We need the front half of a toy coin bank's shell, 100,000 a year, for indoor use by children; measure from its flat rear seam, the centreline and the table. The rear half meets it there, 80 mm wide and 0.5 to 74.5 mm high, with locating sockets 5.4 mm across and 2.4 deep at 43.8 mm either side, 11.5 and 38.5 high, through which 2.6 × 8 screws come from seats 3.9 mm behind the seam. A drawer (panel 62.8 mm wide, 4.1 to 37.7 high, flush 37 mm ahead; box 57.4 wide) slides out forwards and latches by a nub under its floor, 30 mm coins fall into it from above, a tray 31 mm wide inside ends 42 mm ahead with its underside 58.6 high and must leave no gap for coins, a plate behind the seam needs backing 31 mm left and 64.5 high, and arm legs swing up from 53.9 high, 41 mm out.

The shell needs openings at the front, top and back, so I mould it in ABS and draw it fore and aft without slides. Walls are 1.5 mm; the sides taper by about 1°, top and floor by 2°.

The window is 63.4 mm wide, which leaves 0.3 mm each side of the panel. Its rebate is 1.8 mm deep, and the gateway behind narrows to 58.2 mm to guide the box. The sill ends 3.2 mm behind the front, and the nub catches on that edge. Two rails carry the drawer on from there; their draft takes them from 4 mm down to 3.65 at the seam.

The mouth is 60 mm wide and runs from the front wall to the seam. A shelf reaches 43.3 mm ahead, 1.3 mm past the tray's end and 2.1 mm below it, and closes the gap there.

The screws sit in side bulges, which stay below the arm's legs. Their 5.2 mm spigots also locate the rear half, and each screw reaches 6.5 mm into them. A 7 mm post ends 0.2 mm short of the seam and backs the plate.

The model, in build123d:

```python
"""Front body."""

import math
from build123d import *

SIDES = (1, -1)
WALL, RIB, PLAY = 1.5, 1.3, 0.2
DRAFT = 0.6  # degrees, on ribs, bosses and pockets
LEAD_IN = 0.3
SINK = 0.5  # how far a feature starts inside the wall that carries it
SCREW_L = 8
PILOT_D = 2.2
BOSS_D = 5.4
HALF, BOTTOM, TOP, CORNER = 40, 0.5, 74.5, 1.5
FRONT = -37
END_HALF, END_BOTTOM, FRONT_TOP, BACK_TOP, END_CORNER = 39.3, 1.9, 73.2, 73.8, 0.7
FOOT_X, FOOT_W, FOOT_SHORT = 34.5, 2, 5
BULGE_X, BULGE_Z, BULGE_ROOT_Z, BULGE_Y, BULGE_TIP_Y = 48, (9, 41), (2.5, 48.7), 8.3, 4
FIN_X = 49
FIN_Z = (19.2, 25.2, 31.2)
FIN_T = 2.7
FIN_FRONT = -8
BODY_SCREWS = [(side * 43.8, z) for side in SIDES for z in (11.5, 38.5)]
SPIGOT_L = 2.4
WINDOW_HALF, WINDOW_Z, WINDOW_R, WINDOW_REBATE, GATEWAY_HALF = 31.7, (4, 38), 3, 1.8, 29.1
STRIPE_X, STRIPE_W, STRIPE_H = 20.7, 3.2, 0.7
SHELF_HALF, SHELF_Z, SHELF_FRONT, SHELF_LEG_Z, SHELF_TIP_Z = 14.5, 56.5, -43.3, 51.3, 53.2
MOUTH_HALF = 30
RAIL_X, KERB_Z, LEDGE_T = 9, 7, 2
POST, POST_D, POST_BORE = (-31, 64.5), 7, 4.4
DRAWER_HALF = 28.7
DRAWER_WALL = 1.3
SILL_BACK = FRONT + 2 * WALL + PLAY


def on(axis, level):
    """The sketch plane across an axis. Sketches lie in (y, z) on x, in (x, z) on y and in (x, y) on z."""
    return {"x": Plane.YZ.offset(level), "y": Plane.XZ.offset(-level), "z": Plane.XY.offset(level)}[axis]


def rect(u0, u1, v0, v1, radius=0):
    with BuildSketch() as sketch:
        with Locations(((u0 + u1) / 2, (v0 + v1) / 2)):
            Rectangle(abs(u1 - u0), abs(v1 - v0))
        if radius:
            fillet(sketch.vertices(), radius)
    return sketch.sketch


def oblong(centre, width, height, angle=0, radius=0):
    return rect(-width / 2, width / 2, -height / 2, height / 2, radius).moved(Location((*centre, 0), angle))


def disc(centre, diameter):
    with BuildSketch() as sketch:
        with Locations(tuple(centre)):
            Circle(diameter / 2)
    return sketch.sketch


def outline(*corners, radius=0):
    with BuildSketch() as sketch:
        with BuildLine():
            Polyline(*corners, close=True)
        make_face()
        if radius:
            fillet(sketch.vertices(), radius)
    return sketch.sketch


def symmetric(*corners, about=0, radius=0):
    """An outline from the corners of its right half."""
    return outline(*[(about + u, v) for u, v in corners], *[(about - u, v) for u, v in reversed(corners)], radius=radius)


def pad(sketch, axis, start, end, draft_angle=DRAFT, mode=Mode.ADD):
    """Extrudes a sketch along an axis. It has its size at the start, and narrows toward the end by the draft."""
    way, base = Vector(*(float(axis == name) for name in "xyz")) * math.copysign(1, end - start), on(axis, start)
    with BuildPart() as feature:
        extrude(base * sketch, abs(end - start), dir=way)
        if draft_angle:
            draft([f for f in feature.faces() if abs(f.normal_at().dot(way)) < 0.5], Plane(base.origin, z_dir=way), draft_angle)
    add(feature.part, mode=mode)


def pocket(sketch, axis, start, end, draft_angle=DRAFT):
    pad(sketch, axis, start, end, draft_angle, Mode.SUBTRACT)


def blend(axis, *sections, mode=Mode.ADD):
    """A ruled loft through (level, sketch) pairs, whose flat faces are true planes."""
    with BuildPart() as feature:
        loft([(on(axis, level) * sketch).face() for level, sketch in sections], ruled=True)
    faces = [Face(Wire.make_polygon([e @ 0 for e in f.outer_wire().order_edges()])) if f.geom_type == GeomType.BSPLINE and f.is_planar else f for f in feature.faces()]
    add(Solid(Shell(faces)).fix(), mode=mode)


def hole(centre, diameter, axis, start, end, draft_angle=0):
    """A cored hole with a lead-in at its start."""
    step, narrowing = math.copysign(LEAD_IN, end - start), 2 * abs(end - start) * math.tan(math.radians(draft_angle))
    blend(axis, (start, disc(centre, diameter + 2 * LEAD_IN)), (start + step, disc(centre, diameter)), (end, disc(centre, diameter - narrowing)), mode=Mode.SUBTRACT)


def body_box(end, inset=0):
    """The drafted box of the front (end = FRONT) or rear body; with an inset, the room in it."""
    top, level = (FRONT_TOP if end < 0 else BACK_TOP), end - math.copysign(inset, end)
    sections = []
    for y, half, z0, z1, corner in ((0, HALF, BOTTOM, TOP, CORNER), (level, END_HALF, END_BOTTOM, top, END_CORNER)):
        half, z0, z1, corner = half - inset, z0 + inset, z1 - inset, END_CORNER if inset else corner
        sections.append((y, symmetric((half - corner, z0), (half, z0 + corner), (half, z1 - corner), (half - corner, z1))))
    with BuildPart() as box:
        blend("y", *sections)
    return box.part


def bulges(way, inset=0):
    """Both side bulges of one body (way = -1 at the front); with an inset, the hollow in them."""
    slope = (BULGE_Y - BULGE_TIP_Y) / (BULGE_X - HALF)
    root, slant = HALF - (2 * WALL if inset else SINK), inset * math.sqrt(2)
    low, high = [at_wall + (at_wall - at_tip) * (HALF - root) / (BULGE_X - HALF) for at_wall, at_tip in zip(BULGE_ROOT_Z, BULGE_Z)]
    low = max(low + slant, BOTTOM + WALL + SINK) if inset else low
    tip_y = BULGE_TIP_Y - inset * math.hypot(1, slope)
    with BuildPart() as both:
        pad(symmetric((root, low), (BULGE_X - inset, BULGE_Z[0] + slant - inset), (BULGE_X - inset, BULGE_Z[1] - slant + inset), (root, high - slant)), "y", 0, way * (BULGE_Y + 1), 1)
        pad(symmetric((BULGE_X, -way), (BULGE_X, way * tip_y), (root - 1, way * (tip_y + slope * (BULGE_X - root + 1)))), "z", 0, TOP, 0, Mode.INTERSECT)
    return both.part


def bulge_rooms(way):
    with BuildPart() as rooms:
        add(bulges(way, WALL))
        for screw in BODY_SCREWS:
            pocket(disc(screw, BOSS_D + 2 * RIB), "y", 0, way * 2 * BULGE_Y, -DRAFT)
    return rooms.part


def feet(end):
    for side in SIDES:
        tip, narrowing = end - math.copysign(FOOT_SHORT, end), abs(end) * math.tan(math.radians(DRAFT))
        pad(symmetric((FOOT_W / 2, 0), (FOOT_W / 2 - narrowing, tip), about=side * FOOT_X), "z", 0, END_BOTTOM + 0.1, 0)


def shelf_section(foot, inset=0):
    half, top, t = SHELF_HALF - inset, SHELF_Z - inset, WALL - 2 * inset
    return symmetric((half - SINK, top), (half, top - SINK), (half, foot), (half - t, foot), (half - t, top - t))


def mouth_section():
    return rect(-MOUTH_HALF, MOUTH_HALF, FRONT_TOP - 2 * WALL, TOP + WALL)


inside = FRONT + WALL
with BuildPart() as body:
    add(body_box(FRONT))
    chamfer(body.faces().sort_by(Axis.Y)[0].edges(), LEAD_IN)
    add(bulges(-1))
    for z in FIN_Z:
        pad(oblong((0, z), 2 * FIN_X, FIN_T), "y", 0, FIN_FRONT, 1)
    feet(FRONT)
    add(body_box(FRONT, WALL), mode=Mode.SUBTRACT)
    with BuildPart(mode=Mode.SUBTRACT):
        add(bulge_rooms(-1))
        pocket(rect(-FIN_X, FIN_X, WINDOW_Z[1], WINDOW_Z[1] + LEDGE_T), "y", inside, 0)
    # three stripes, and the shelf that closes the gap behind the tray
    for x in (-STRIPE_X, 0, STRIPE_X):
        pad(rect(x - STRIPE_W / 2, x + STRIPE_W / 2, WINDOW_Z[1] - 1, FRONT_TOP - LEAD_IN), "y", FRONT, FRONT - STRIPE_H, 20)
    blend("y", (FRONT, shelf_section(SHELF_LEG_Z)), (SHELF_FRONT, shelf_section(SHELF_TIP_Z, 0.1)))
    pocket(mouth_section(), "y", 0, inside)
    # the drawer's frame, ledges, kerbs and rails
    pad(rect(-WINDOW_HALF - RIB, WINDOW_HALF + RIB, END_BOTTOM + 1, WINDOW_Z[1] + WALL), "y", inside, SILL_BACK)
    for side in SIDES:
        pad(rect(side * (DRAWER_HALF - DRAWER_WALL), side * (END_HALF - SINK / 2), WINDOW_Z[1], WINDOW_Z[1] + LEDGE_T), "y", inside, 0)
        blend("y", *[(y, rect(side * (GATEWAY_HALF + lean), side * (GATEWAY_HALF + 2 - lean), z + 1, KERB_Z - lean)) for y, z, lean in ((inside, END_BOTTOM, 0), (0, BOTTOM, 0.35))])
        blend("y", *[(y, rect(side * (RAIL_X - 1 + lean), side * (RAIL_X + 1 - lean), z + 1, WINDOW_Z[0] - lean)) for y, z, lean in ((inside, END_BOTTOM, 0), (0, BOTTOM, 0.35))])
    pocket(rect(-WINDOW_HALF, WINDOW_HALF, *WINDOW_Z, WINDOW_R), "y", FRONT - STRIPE_H, FRONT + WINDOW_REBATE, 0)
    pocket(rect(-GATEWAY_HALF, GATEWAY_HALF, *WINDOW_Z), "y", FRONT + WINDOW_REBATE, SILL_BACK, 0)
    # the post that backs the free corner of the mechanism plate
    pad(disc(POST, POST_D), "y", -PLAY, inside, -DRAFT)
    pocket(disc(POST, POST_BORE), "y", -PLAY, inside)
    # screw bosses, which also locate the rear body
    for screw in BODY_SCREWS:
        pad(disc(screw, BOSS_D - PLAY), "y", 0, SPIGOT_L, 2)
        hole(screw, PILOT_D, "y", SPIGOT_L, SPIGOT_L + WALL - SCREW_L - 0.6)

result = body.part
```
